- Reaches out of a small cube and down to a button. The user must be able to replace it by hand.
- Datum: cube axis on the wall, z up, x toward the button; arm raised.
- Slider socket: face at x = 15.35, 4.95 deep, y = -3.75 to 2.25, z = 30.65 to 33.7. Roof corners R1.2 at -y, R0.8 at +y; mouth flares 0.3 over 0.6. In the -y wall a catch faces inward at x = 11.5, up to z = 32.85; behind it the wall is cut back to y = -4.1.
- Cover slot: 8 wide, z = 20.3 to 34.2, outer face x = 17.25.
- Plunger: 2.6 mm stem on x = 24, y = 0, fixed for good, upper end at z = 24.2, foot's top at z = 9.8.
- Motion: 10 mm down, 0.2 over at each end.
- Load at the plunger: 12 N up or down, 26 N up for 0.1 s.
- Knocks in the post. 50,000 a year.

Bending at the socket's mouth decides the section. The lever is 24 − 14.75 = 9.25 mm, and the 4.4 x 3 mm tang has 6.3 mm³: 18 MPa at 12 N, 38 MPa in the stall. PC-ABS takes that; the knocks in the post are to be tested.

Beside the tang runs a 1 mm prong with a 0.3 mm barb. A slit carried on into the crossbar frees it over about 5 mm, which keeps its strain near 1.5 % on the way in. The barb's holding face leans at 60°, so a firm pull releases it. Two crush ribs under the tang take up the play.

The crossbar is 7.5 x 3.2 mm, a quarter millimetre clear of the slot a side. The leg is hollowed by a stepped core pin: 2.7 mm for 6 mm of stem, then 2 mm beyond the shoulder that the stem rests on. A shallow recess in the +y side leaves 1.2 mm of wall there. The arm is injection moulded, with its gate on the hidden tang.

CAD program (CadQuery, mm):

```python
"""Arm."""

import math
import cadquery as cq

DRAFT = 0.5  # degrees, on the cube's sides and the arm's leg
SLOPE = math.tan(math.radians(DRAFT))
POST_SLOPE = math.tan(math.radians(0.75))  # draft of posts and core pins
PLAY = 0.1  # a side, between mouldings
LEAD_IN = 0.3
FOOT_X = 24
ARM_W, ARM_TOP, BAR_T, LEG_DEPTH, LEG_L = 7.5, 33.9, 3.2, 6.4, 15.7
ARM_EDGE_R, KNEE_R, CROOK_R = 1.3, 2, 1.2
RECESS_W, RECESS_Z, RECESS_DEPTH, RECESS_R = 3.2, (20.7, 30.7), 1.2, 0.8  # in the leg's +y side
LEG_END = ARM_TOP - LEG_L
STEM_D = 2.6
STEM_GRIP, BOND_LINE, LEG_CORE_D, LEG_CORE_L = 6, 0.05, 2, 13  # the stem is cemented in: about 100 N when the arm pulls a rocker
TANG_Z = (ARM_TOP - BAR_T, 33.7)
BLADE_Y = (-2.2, 2.2)
TANG_LEAD = 0.4
ROOF_R = (1.2, 0.8)
MOUTH_L = 0.6
PRONG_Y, PRONG_TOP, PRONG_ROOT, PRONG_BARB, CATCH_X = (-3.7, -2.7), 32.8, 16.3, 0.3, 11.5  # 1.5 % strain at most on its way in
PRONG_HOLD = 60  # the barb's holding flank, degrees: the arm pulls out at about 10 N
TANG_PLAY = 0.05
CRUSH = 0.03
CRUSH_W = 0.6
GUIDE_X = 10.3  # the chassis wall that the slider runs on
BACK_X = GUIDE_X + PLAY
SHUTTER_X = (13.8, 15.35)


def middle(span):
    return (span[0] + span[1]) / 2


def length(span):
    return span[1] - span[0]


def wider(span, by):
    return span[0] - by, span[1] + by


def about(centre, width):
    return centre - width / 2, centre + width / 2


def drafted_post(at, d, zs):
    """A round post or core pin that is d across at zs[0] and narrows toward zs[1]."""
    ends = [d / 2, d / 2 - POST_SLOPE * abs(length(zs))]
    if zs[1] < zs[0]:
        ends.reverse()
    return cq.Workplane(obj=cq.Solid.makeCone(*ends, abs(length(zs)), cq.Vector(*at, min(zs))))


def ridge(at, z, high):
    """A crush rib's section: it rises from z, or hangs from it."""
    return [(at - CRUSH_W / 2, z), (at + CRUSH_W / 2, z), (at + CRUSH_W / 6, z + high), (at - CRUSH_W / 6, z + high)]


def blade_section(x, ys, zs):
    """The tang's blade at x; its corner clears the socket's arch."""
    corner = ROOF_R[1] - 2 * PLAY
    points = [(ys[0], zs[0]), (ys[1], zs[0]), (ys[1], zs[1] - corner), (ys[1] - corner, zs[1]), (ys[0], zs[1])]
    return cq.Wire.makePolygon([cq.Vector(x, y, z) for y, z in points], close=True)


root, under, taper = SHUTTER_X[1], ARM_TOP - BAR_T, SLOPE * LEG_L
inner, outer = about(FOOT_X, LEG_DEPTH)

# the L, narrowing toward the leg's end by its draft
side = (
    cq.Workplane("XZ")
    .polyline([(root, ARM_TOP), (root, under), (inner + SLOPE * BAR_T, under), (inner + taper, LEG_END), (outer - taper, LEG_END), (outer, ARM_TOP)])
    .close()
    .extrude(ARM_W, both=True)
    .edges("|Y").edges(">X").fillet(KNEE_R)
    .edges("|Y").edges(cq.selectors.NearestToPointSelector((inner, 0, under))).fillet(CROOK_R)
)
front = (
    cq.Workplane("YZ")
    .polyline([(-ARM_W / 2, ARM_TOP), (taper - ARM_W / 2, LEG_END), (ARM_W / 2 - taper, LEG_END), (ARM_W / 2, ARM_TOP)])
    .close()
    .extrude(outer + 1)
)
arm = (
    side.intersect(front)
    .edges()
    .filter(lambda e: abs(e.Center().y) > 1 and e.Center().x > root + PLAY and e.Center().z > LEG_END + PLAY)
    .fillet(ARM_EDGE_R)
)

# the plunger's seat, and the core beyond its shoulder
seat_d = STEM_D + 2 * BOND_LINE
arm = (
    arm.faces("<Z")
    .workplane(origin=(FOOT_X, 0, LEG_END))
    .cskHole(seat_d, seat_d + LEAD_IN, 60, depth=STEM_GRIP)
    .cut(drafted_post((FOOT_X, 0), LEG_CORE_D, (LEG_END + STEM_GRIP, LEG_END + LEG_CORE_L)))
)

# the recess in the arm's leg
recess = (
    cq.Workplane("XZ", origin=(FOOT_X, ARM_W / 2 - RECESS_DEPTH, middle(RECESS_Z)))
    .rect(RECESS_W, length(RECESS_Z))
    .extrude(-ARM_W / 2)
    .edges("|Y")
    .fillet(RECESS_R)
)
arm = arm.cut(recess)

# tang: a blade, pointed at its nose and flared into the crossbar, on two crush ribs that press it to the socket's roof
nose, catch = BACK_X + PLAY, CATCH_X - TANG_PLAY
blade = cq.Solid.makeLoft(
    [
        blade_section(nose, wider(BLADE_Y, -TANG_LEAD), wider(TANG_Z, -TANG_LEAD)),
        *[blade_section(x, BLADE_Y, TANG_Z) for x in (nose + TANG_LEAD, root - MOUTH_L)],
        blade_section(root, (BLADE_Y[0], BLADE_Y[1] + LEAD_IN), (under, ARM_TOP)),
    ],
    True,
)
arm = arm.union(cq.Workplane(obj=blade))
for y in wider(BLADE_Y, -CRUSH_W):
    rib = (
        cq.Workplane("YZ", origin=(nose + TANG_LEAD, 0, 0))
        .polyline(ridge(y, under, -TANG_PLAY - CRUSH))
        .close()
        .extrude(root - nose - TANG_LEAD)
    )
    arm = arm.union(rib)

# and a prong, freed by a slit that runs on into the crossbar, which snaps behind the slider's step
crest = catch - PRONG_BARB / math.tan(math.radians(PRONG_HOLD))
prong = (
    cq.Workplane("XY", origin=(0, 0, under))
    .polyline([
        (root, PRONG_Y[1]), (nose, PRONG_Y[1]), (nose, PRONG_Y[0]), (crest - PLAY, PRONG_Y[0] - PRONG_BARB),
        (crest, PRONG_Y[0] - PRONG_BARB), (catch, PRONG_Y[0]), (root, PRONG_Y[0]),
    ])
    .close()
    .extrude(PRONG_TOP - under)
)
slit = PRONG_Y[1], BLADE_Y[0]
slot = (
    cq.Workplane("XY", origin=(root, middle(slit), under))
    .slot2D(2 * (PRONG_ROOT - root), length(slit))
    .extrude(BAR_T)
)

result = arm.union(prong).cut(slot)
```
